- Purpose: joins a tow coupling to the rear of a warehouse cart, as one unit that unscrews.
- Datum: cart's centre line and mid-height between the two jaws; y to the cart's right, z up.
- Behind it: a 15 mm steel plate with M12 threads at y = ±48, z = ±24.
- Welded to its outer face: two level jaws, 56 mm wide, at z = 20 to 30 and -20 to -30; and a bow of 5 x 20 mm flat bar, its legs at y = ±40 to ±45, z = -66.
- A 12 mm sensor barrel comes through at y = 0, z = -8; its nose ends 10 mm outside the mounting face and should be sheltered. A bumper's lead passes at y = 52.5, z = -66.
- It sits in a cover's window, 140 wide and 126 high, centred at z = -19.
- Load: 1,200 N at the pin, 60 mm out from the mounting face, pulling rearward or sideways.
- 100 a year; hands touch it.

A sideways snatch is the worst case: 1,200 N x 60 mm = 72 N m, which the screw columns 96 mm apart take as 750 N each, or 375 N a screw.

Between a jaw's edge and the screws lie 20 mm, so the plate bends with 15 N m. Counting only the 60 mm of height across the jaws, 12 mm of S235 sees 10 MPa. The thickness is set by the sensor instead: its nose then lies 2 mm below the outer face, out of reach of a drawbar.

The plate measures 136 x 122 mm and leaves 2 mm all round in the window. It reaches down to z = -80 to back the bow's legs.

Holes are 13.5 mm for the M12 screws, 15 mm round the sensor and 12 mm for the lead. Outline and holes are laser cut, and S235 takes the welds. Tumbling takes the sharp edges off, since people couple trolleys here.

The part in FreeCAD (millimetres):

```python
"""Hitch plate, lying on its mounting face: x is the brief's y, y is the brief's z, and z points rearward."""

import FreeCAD as App
import Part
from FreeCAD import Vector

Z = Vector(0, 0, 1)
SIDES = (-1, 1)  # left and right, or front and rear
CLEAR = {3: 3.4, 4: 4.5, 5: 5.5, 6: 6.6, 8: 9, 10: 11, 12: 13.5}  # ISO 273 medium


def grid(dx, dy, x=0, y=0):
    """The corners of a rectangle about (x, y); two points if one side is 0."""
    return sorted({(x + i * dx / 2, y + j * dy / 2) for i in SIDES for j in SIDES})


HITCH_Z = 150
HITCH_W = 136
HITCH_H = 122
HITCH_DROP = 19
HITCH_T = 12
HITCH_SCREWS = grid(96, 48)
JAW_GAP = 40
BOW_Z = 84
BOW_R = 45
BOW_LEAD_Y = BOW_R + 7.5
TROLLEY_EYE_D = 12
TROLLEY_EYE_Z = HITCH_Z - JAW_GAP / 2 + 12


def block(x0, x1, y0, y1, z0, z1, r=0):
    """A box between limits, its upright edges rounded by r."""
    box = Part.makeBox(x1 - x0, y1 - y0, z1 - z0, Vector(x0, y0, z0))
    if r:
        upright = [e for e in box.Edges if e.BoundBox.ZLength > (z1 - z0) / 2]
        box = box.makeFillet(r, upright)
    return box


def slab(length, width, z0, z1, r=0, x=0, y=0):
    return block(x - length / 2, x + length / 2, y - width / 2, y + width / 2, z0, z1, r)


def rods(places, way, d, length):
    return [Part.makeCylinder(d / 2, length, Vector(x, y, 0), way) for x, y in places]


plate = slab(HITCH_W, HITCH_H, 0, HITCH_T, 6, y=-HITCH_DROP)
plate = plate.cut(rods([(BOW_LEAD_Y, BOW_Z - HITCH_Z)], Z, 12, HITCH_T))
plate = plate.cut(rods([(0, TROLLEY_EYE_Z - HITCH_Z)], Z, TROLLEY_EYE_D + 3, HITCH_T))
plate = plate.cut(rods(HITCH_SCREWS, Z, CLEAR[12], HITCH_T))

result = plate
Part.show(result)
```
